This shaft carries the rotor of a 2 kW motor and drives the customer's load. Distances are from its output tip.

- Load: 22 h6 to a shoulder at 49 mm; key 6 x 6 x 40 from 2.5 mm; M6 thread, 22 mm deep.
- Seal for a 25 mm shaft: 52.5 to 59.5 mm.
- Front bearing, bore 25 mm: 65 to 80 mm, held on the tip side by a 1.2 mm circlip.
- Rotor core and end plates, bore 32.00 mm: 94 to 164 mm, pressed on from the tip, with a 6 x 6 x 56 key centred at 129 mm.
- Rear bearing, bore 20 mm: 179 to 193 mm.
- Encoder: 1:10 taper, 9 mm at 204 mm, 14 mm long, drawn on by an M4 screw.
- Loads: 22 N m, 500 N sideways at 22.5 mm, 200 N of thrust; up to 2,800 rpm.
- 6,000 a year.

Diameters rise from both ends to one 38 mm collar, 5 mm wide, against which the core is pressed. Each piece then slides on from its own end. C45 is turned from bar and milled; the seal track is hardened, and the seats are ground between 60° centres at the mouths of the two end threads.

Stress is low: in the output keyway, side load and torque give about 23 MPa before notch effects. The interfaces set the diameters, not strength.

The seal track is 24.9 mm, so the front bearing passes over it without scoring it. It ends in a 24.7 mm face for the load's hub. The bearing seats are 0.01 mm over size and the core seat 0.05 mm. At the bearing and core shoulders, reliefs 2 mm wide and 0.3 mm deep let the wheel run out. Both keyways are 3.5 mm deep and on the same side, so they are milled in one setting.

The part in CadQuery (millimetres):

```python
"""Shaft. Its output tip lies on z = 0 and the rest below it. The heights in the constants count up from the motor's rear end, 252 mm below the tip."""

import math
import cadquery as cq

FACE_Z = 195  # mounting face, above the end of the encoder cover
FLANGE_T = 14
HOUSING_L = 116
HOUSING_Z = FACE_Z - FLANGE_T - HOUSING_L
LEAD_IN = 0.5
FRONT_BEARING = (25, 52, 15)  # 6205
REAR_BEARING = (20, 47, 14)  # 6204
FRONT_BEARING_Z, REAR_BEARING_Z = 172, 59
JOURNAL_FIT = 0.01  # k5
TRACK_D, TRACK_Z = 24.9, 190.5  # within the 25 h11 of DIN 3760, and under the journal, so that the bearing passes without scoring it
SHAFT_CLIP = dict(groove=23.9, slot=1.3)  # DIN 471 25 x 1.2
SHEET_T, SHEETS = 0.5, 120
STACK = SHEET_T * SHEETS
STACK_Z = HOUSING_Z + (HOUSING_L - STACK) / 2
CORE_BORE = 32
CORE_FIT = 0.05
CORE_KEY_L = 56
BALANCE_T = 5
SHAFT_D, TIP_Z = 22, FACE_Z + 57  # h6
SHAFT_END_L = 49
SHOULDER_EDGE = (0.1, 0.4)  # leaves a face of 24.7 for the load's hub
KEY_W, KEY_L, KEY_DEPTH, KEY_SETBACK = 6, 40, 3.5, 2.5  # DIN 6885 A 6 x 6 x 40
END_THREAD, END_THREAD_L = 6, 22
FRONT_SHOULDER_D, REAR_SHOULDER_D = 31, 26
COLLAR_D, COLLAR_T = 38, 5
NECK_D, NECK_Z = 16, 50
RELIEF_W, RELIEF_DEPTH = 2, 0.3
TAPER_D, TAPER_Z, TAPER_L, TAPER = 9, 48, 14, 0.1  # 1:10 encoder taper
STUB_THREAD, STUB_THREAD_L = 4, 12.5
PITCH = {3: 0.5, 4: 0.7, 5: 0.8, 6: 1}  # ISO coarse threads
TAP_DRILL = {3: 2.5, 4: 3.3, 5: 4.2, 6: 5}
DRILL_POINT = 140


def lean(height, angle):
    return height * math.tan(math.radians(angle))


def turned(corners):
    """Something round, from its half section as (radius, height)."""
    return cq.Workplane("XZ").polyline(corners).close().revolve(360, (0, 0, 0), (0, 1, 0))


def drilled_depth(d, thread_length):
    return thread_length + 3 * PITCH[d]


def tapped_hole(d, length):
    """A blind thread with its drilled run-out, going down from the origin."""
    r, deep = TAP_DRILL[d] / 2, drilled_depth(d, length)
    return turned([(0, 0), (d / 2, 0), (d / 2, -length), (r, -length), (r, -deep), (0, -deep - lean(r, 90 - DRILL_POINT / 2))])


END_Z = TIP_Z - SHAFT_END_L
CORE_TOP, CORE_FOOT = STACK_Z + STACK + BALANCE_T, STACK_Z - BALANCE_T
REAR_SHOULDER_Z = REAR_BEARING_Z + REAR_BEARING[2]
STUB_Z = TAPER_Z - TAPER_L
KEY_Z, MIDDLE_Z = TIP_Z - KEY_SETBACK - KEY_L / 2, STACK_Z + STACK / 2
KEYWAYS = {"end": (SHAFT_D, KEY_Z, KEY_L), "core": (CORE_BORE, MIDDLE_Z, CORE_KEY_L)}  # seat, middle, length
FRONT_JOURNAL_R, REAR_JOURNAL_R = (FRONT_BEARING[0] + JOURNAL_FIT) / 2, (REAR_BEARING[0] + JOURNAL_FIT) / 2
CORE_SEAT_R, STUB_R = (CORE_BORE + CORE_FIT) / 2, (TAPER_D - TAPER * TAPER_L) / 2
SHAFT_FRONT_LINE = [(r, z - TIP_Z) for r, z in [
    (SHAFT_D / 2 - 1, TIP_Z), (SHAFT_D / 2, TIP_Z - 1), (SHAFT_D / 2, END_Z),
    (TRACK_D / 2 - SHOULDER_EDGE[0], END_Z), (TRACK_D / 2, END_Z - SHOULDER_EDGE[1]), (TRACK_D / 2, TRACK_Z + 0.5), (FRONT_JOURNAL_R, TRACK_Z), (FRONT_JOURNAL_R, FRONT_BEARING_Z),
    (FRONT_SHOULDER_D / 2 - LEAD_IN, FRONT_BEARING_Z), (FRONT_SHOULDER_D / 2, FRONT_BEARING_Z - LEAD_IN), (FRONT_SHOULDER_D / 2, CORE_TOP + 3),
    (CORE_SEAT_R, CORE_TOP + 1), (CORE_SEAT_R, CORE_FOOT), (COLLAR_D / 2 - LEAD_IN, CORE_FOOT), (COLLAR_D / 2, CORE_FOOT - LEAD_IN)]]
SHAFT_REAR_LINE = [(r, z - TIP_Z) for r, z in [
    (STUB_R - 0.3, STUB_Z), (STUB_R + 0.3 * TAPER / 2, STUB_Z + 0.3), (TAPER_D / 2, TAPER_Z), (TAPER_D / 2, NECK_Z),
    (NECK_D / 2 - LEAD_IN, NECK_Z), (NECK_D / 2, NECK_Z + LEAD_IN), (NECK_D / 2, REAR_BEARING_Z - 1.5),
    (REAR_JOURNAL_R - LEAD_IN, REAR_BEARING_Z - 1.5), (REAR_JOURNAL_R, REAR_BEARING_Z - 0.5), (REAR_JOURNAL_R, REAR_SHOULDER_Z),
    (REAR_SHOULDER_D / 2 - LEAD_IN, REAR_SHOULDER_Z), (REAR_SHOULDER_D / 2, REAR_SHOULDER_Z + LEAD_IN), (REAR_SHOULDER_D / 2, CORE_FOOT - COLLAR_T),
    (COLLAR_D / 2 - LEAD_IN, CORE_FOOT - COLLAR_T), (COLLAR_D / 2, CORE_FOOT - COLLAR_T + LEAD_IN)]]
SHAFT_GROOVES = {
    "circlip": (SHAFT_CLIP["groove"] / 2, FRONT_BEARING_Z + FRONT_BEARING[2] - TIP_Z, SHAFT_CLIP["slot"]),
    "front relief": (FRONT_BEARING[0] / 2 - RELIEF_DEPTH, FRONT_BEARING_Z - TIP_Z, RELIEF_W),
    "core relief": (CORE_BORE / 2 - RELIEF_DEPTH, CORE_FOOT - TIP_Z, RELIEF_W),
    "rear relief": (REAR_BEARING[0] / 2 - RELIEF_DEPTH, REAR_SHOULDER_Z - RELIEF_W - TIP_Z, RELIEF_W)}
CENTRE_D = {END_THREAD: 8, STUB_THREAD: 5}  # 60 degree centres at the mouths of both threads


def centre_hole(d):
    return turned([(0, 0), (CENTRE_D[d] / 2, 0), (0, -lean(CENTRE_D[d] / 2, 60))])


shaft = turned([(0, 0), *SHAFT_FRONT_LINE, *SHAFT_REAR_LINE[::-1], (0, STUB_Z - TIP_Z)])
for floor, z, width in SHAFT_GROOVES.values():
    shaft = shaft.cut(cq.Workplane("XY", origin=(0, 0, z)).circle(COLLAR_D).circle(floor).extrude(width))
for tool in (tapped_hole(END_THREAD, END_THREAD_L), centre_hole(END_THREAD)):
    shaft = shaft.cut(tool)
for tool in (tapped_hole(STUB_THREAD, STUB_THREAD_L), centre_hole(STUB_THREAD)):
    shaft = shaft.cut(tool.rotate((0, 0, 0), (1, 0, 0), 180).translate((0, 0, STUB_Z - TIP_Z)))
for seat, z, length in KEYWAYS.values():
    shaft = shaft.cut(
        cq.Workplane("YZ", origin=(KEY_DEPTH - seat / 2, 0, z - TIP_Z))
        .slot2D(length, KEY_W, 90)
        .extrude(-KEY_W)
    )

result = shaft
```
